We need the upper body of a red stove kettle, holding at least 2.5 litres of boiling water below the spout's hole and lifted by a handle on its top. With x forward from the body's axis and heights above the hob, a 1 mm base plugs in with a wall 202.2 mm across and folds its rim round the body's foot, between 8.5 and 14.5 mm high and within 210 mm across; the spout needs a 39.2 mm hole in a flat centred at x 70, height 108, leaning 29° forward; and two screw anchors, each with an 8 mm hexagon neck and a 13 mm shoulder inside, need flats at x 13, height 127.1, leaning 3.8° forward, and at x −65.9, height 114.6, leaning 26.7° back. The front anchor pulls up with 88 N, its screw is tightened to 0.35 N m, and we build 60,000 a year.

Aluminium 3003 sheet, 0.9 mm thick, draws well and takes a dyed anodised finish that cannot flake like paint. The wall is 204 mm across and runs straight from the seam to 52.6 mm, which lets the base plug it. Above that it only leans inward, up to a crown at 128 mm, so the punch can leave from below. About 2.9 litres lie under the spout's hole.

It is blanked, drawn twice, trimmed and pierced. The spout's flat runs into the dome with a 20 mm blend, and the edge of its hole is rounded by 0.4 mm where the spout folds over it. The anchors sit on flats sunk 0.3 mm, which give their shoulders an even seal, and hexagon holes stop them turning under the screws. The rear flat leans too far for a vertical hexagon punch, so that hole is pierced round and then shaved square to the sheet.

The foot turns outward and up to 13.1 mm, as a hook for the base's rim. This late bend may crack the anodising, but only inside the seam.

The model, in FreeCAD:

```python
"""Shell."""

from math import acos, cos, degrees, radians, sin

import FreeCAD as App
import Part
from FreeCAD import Vector

SHELL_T, BASE_T = 0.9, 1.0  # sheet
SHELL_R, WALL_TOP = 102, 52.6  # the wall runs straight into the seam, so that the base plugs it
DOME_ARCS = [(150, 11), (31, 46), (99, 77)]  # radius, and the wall's lean where that arc ends
SEAM_LOW, SEAM_TOP = 8.5, 14.5
HOOK_TOP = 13.1
SEAT_TILT = 29
SEAT_BLEND = 20
SEAT = App.Placement(Vector(70, 0, 108), App.Rotation(Vector(0, 1, 0), SEAT_TILT))
ROOT_R = 19.6
HOLE_EDGE = 0.4
ANCHOR_X = [13, -66]
LAND_DEPTH = 0.3  # flat pressed into the dome for each anchor to seal on
NECK_AF = 8  # a hexagon in the dome keys each anchor


def spoke(length, angle):
    return Vector(length * cos(radians(angle)), 0, length * sin(radians(angle)))


def dome_arcs():
    """Centre, radius, first and last lean of each arc, from the wall up to the crown."""
    arcs, spot, lean = [], Vector(SHELL_R, 0, WALL_TOP), 0
    for radius, end in [*DOME_ARCS, (None, 90)]:
        radius = radius or spot.x / cos(radians(lean))
        centre = spot - spoke(radius, lean)
        arcs.append((centre, radius, lean, end))
        spot, lean = centre + spoke(radius, end), end
    return arcs


def on_dome(x):
    """The place on the dome's middle line, with z square to the sheet."""
    for centre, radius, first, last in dome_arcs():
        if abs(x) >= (centre + spoke(radius, last)).x:
            lean = degrees(acos((abs(x) - centre.x) / radius))
            tilt = App.Rotation(Vector(0, 1, 0), (90 - lean) * x / abs(x))
            return App.Placement(Vector(x, 0, (centre + spoke(radius, lean)).z), tilt)


FOLD_R, FOLD_Z = SHELL_R + BASE_T / 2, SEAM_LOW + 1.5 * BASE_T + SHELL_T  # middle of the seam's lower fold
ANCHORS = [on_dome(x) * App.Placement(Vector(0, 0, -LAND_DEPTH), App.Rotation()) for x in ANCHOR_X]


def revolved(edges):
    face = Part.Face(Part.Wire(edges))
    return face.revolve(Vector(0, 0, 0), Vector(0, 0, 1), 360)


def space_above(place, inset):
    """A block that trims the dome flat at a place."""
    block = Part.makeBox(300, 300, 50)
    block.Placement = place * App.Placement(Vector(-150, -150, -inset), App.Rotation())
    return block


def dome(inset=0):
    """The solid within the shell's outside, or within its inside."""
    start = Vector(0, 0, SEAM_TOP)
    corner = Vector(SHELL_R - inset, 0, SEAM_TOP)
    spot = Vector(SHELL_R - inset, 0, WALL_TOP)
    profile = [Part.makeLine(start, corner), Part.makeLine(corner, spot)]
    for centre, radius, first, last in dome_arcs():
        middle = centre + spoke(radius - inset, (first + last) / 2)
        end = centre + spoke(radius - inset, last)
        profile.append(Part.Arc(spot, middle, end).toShape())
        spot = end
    profile.append(Part.makeLine(spot, start))

    body = revolved(profile).cut(space_above(SEAT, inset))
    normal = SEAT.Rotation.multVec(Vector(0, 0, 1))
    seat_edges = [
        edge
        for face in body.Faces
        if isinstance(face.Surface, Part.Plane) and abs(face.Surface.Axis.dot(normal)) > 0.9999
        for edge in face.Edges
    ]
    body = body.makeFillet(SEAT_BLEND - inset, seat_edges)
    for place in ANCHORS:
        body = body.cut(space_above(place, inset))
    return body


def shell_holes(spout_d):
    spout = Part.makeCylinder(spout_d / 2, 6 * SHELL_T)
    spout.Placement = SEAT * App.Placement(Vector(0, 0, -3 * SHELL_T), App.Rotation())
    holes = [spout]
    corner_r = NECK_AF / 2 / cos(radians(30))
    corners = [
        Vector(corner_r * cos(radians(60 * i)), corner_r * sin(radians(60 * i)), 0)
        for i in range(6)
    ]
    hexagon = Part.Face(Part.makePolygon(corners + corners[:1]))
    for place in ANCHORS:
        neck = hexagon.extrude(Vector(0, 0, 6 * SHELL_T))
        neck.Placement = place * App.Placement(Vector(0, 0, -3 * SHELL_T), App.Rotation())
        holes.append(neck)
    return holes


# the foot, hooked into the seam
fold_in, fold_out = BASE_T / 2, BASE_T / 2 + SHELL_T
inner_top = Vector(FOLD_R - fold_out, 0, SEAM_TOP)
inner_low = Vector(FOLD_R - fold_out, 0, FOLD_Z)
hook_low = Vector(FOLD_R + fold_out, 0, FOLD_Z)
hook_top = Vector(FOLD_R + fold_out, 0, HOOK_TOP)
slot_top = Vector(FOLD_R + fold_in, 0, HOOK_TOP)
slot_low = Vector(FOLD_R + fold_in, 0, FOLD_Z)
outer_low = Vector(FOLD_R - fold_in, 0, FOLD_Z)
outer_top = Vector(FOLD_R - fold_in, 0, SEAM_TOP)
foot = revolved([
    Part.makeLine(inner_top, inner_low),
    Part.Arc(inner_low, Vector(FOLD_R, 0, FOLD_Z - fold_out), hook_low).toShape(),
    Part.makeLine(hook_low, hook_top),
    Part.makeLine(hook_top, slot_top),
    Part.makeLine(slot_top, slot_low),
    Part.Arc(slot_low, Vector(FOLD_R, 0, FOLD_Z - fold_in), outer_low).toShape(),
    Part.makeLine(outer_low, outer_top),
    Part.makeLine(outer_top, inner_top),
])

shell = dome().cut(dome(SHELL_T)).fuse(foot).cut(shell_holes(2 * ROOT_R)).removeSplitter()
hole_edges = [
    edge
    for face in shell.Faces
    if isinstance(face.Surface, Part.Cylinder) and abs(face.Surface.Radius - ROOT_R) < 0.01
    for edge in face.Edges
    if isinstance(edge.Curve, Part.Circle)
]
shell = shell.makeFillet(HOLE_EDGE, hole_edges)

result = shell
Part.show(result)
```
